- One small arm that serves four times in each breaker mechanism, fixed on shafts of Ø13.94; 12,000 a year.
- Its tasks, measured from the shaft's axis:
  - tripping: lifts the end of a 6 thick paddle, 39 away;
  - closing: pushes a Ø6 pin, 37 away, and carries the Ø4 post of a 59 N return spring at 25;
  - stopping: swings between two fixed Ø8 pins that it meets at 30, with one face 0.2 from the Ø23 flange of the shaft's bush;
  - signalling: presses a Ø5 switch button whose line of travel passes 40 from the axis.
- Three sit on a shaft of alloy steel, the fourth on one of stainless steel.
- Worst load: a hook stick pulls 250 N at 136 on the control lever, 34 N m, all of which one arm may have to take.
- Sealed, dry gas; 10,000 operations.

Four tasks with nearly the same reach allow one shape, and at 12,000 a year one laser-cut blank is simpler to make and stock than four. The reach is 40 to the centre of a round nose of R5, which suits the switch button at 40 and also covers the paddle and the closing pin.

The arm narrows from R11 round the shaft to the nose. The weakest section is beside the 14 bore, where 4 mm is left on each side: 34,000 N mm / 479 mm³ = 71 MPa, even if the shaft in the bore helps nothing. Mild steel S235 is enough for that, and it welds easily. The alloy steel shaft does not: it hardens beside the weld and can crack there, so it is preheated to about 250 °C and left to cool slowly.

At 8 mm thick it overlaps the 6 mm paddle and the Ø5 button by at least 1 on each side. The Ø4 hole at 25 takes the spring's post and is left empty in the other three. The bore is reamed, so the arm sits square for welding. The stopping arm has no room for a weld on the face beside the bush; a fillet with a throat of 2.5 all round the shaft on its other face is enough: 34,000 N mm / (2π × 7² × 2.5 mm³) = 44 MPa. Nickel goes on afterwards, because the weld would burn it.

The model, in build123d:

```python
"""Finger."""

import math
from build123d import *

CUT = Mode.SUBTRACT


def polar(radius, angle, at=(0, 0)):
    return at[0] + radius * math.cos(math.radians(angle)), at[1] + radius * math.sin(math.radians(angle))


def heading(a, b):
    return math.degrees(math.atan2(b[1] - a[1], b[0] - a[0]))


LEVER_T = 8
SMALL_SHAFT = 14
FINGER = 40
FINGER_R = (11, 5)
POST_D = 4
FINGER_POST = (25, 0)


def web(a, ra, b, rb):
    """Two round ends and the tangent web between them."""
    way, flare = heading(a, b), math.degrees(math.acos((ra - rb) / math.dist(a, b)))
    for at, radius in ((a, ra), (b, rb)):
        with Locations(at):
            Circle(radius)
    outline(polar(ra, way - flare, a), polar(rb, way - flare, b), polar(rb, way + flare, b), polar(ra, way + flare, a))


def outline(*points, radius=0, mode=Mode.ADD):
    area = sum(a[0] * b[1] - a[1] * b[0] for a, b in zip(points, points[1:] + points[:1]))
    with BuildSketch(mode=Mode.PRIVATE) as shape:
        Polygon(*(points if area > 0 else points[::-1]), align=None)
        if radius:
            fillet(shape.vertices(), radius)
    add(shape.sketch, mode=mode)


def bores(d, *points):
    with Locations(*(points or [(0, 0)])):
        Circle(d / 2, mode=CUT)


with BuildPart() as finger:
    with BuildSketch():
        web((0, 0), FINGER_R[0], (FINGER, 0), FINGER_R[1])
        bores(SMALL_SHAFT)
        bores(POST_D, FINGER_POST)
    extrude(amount=LEVER_T)

result = finger.part
```
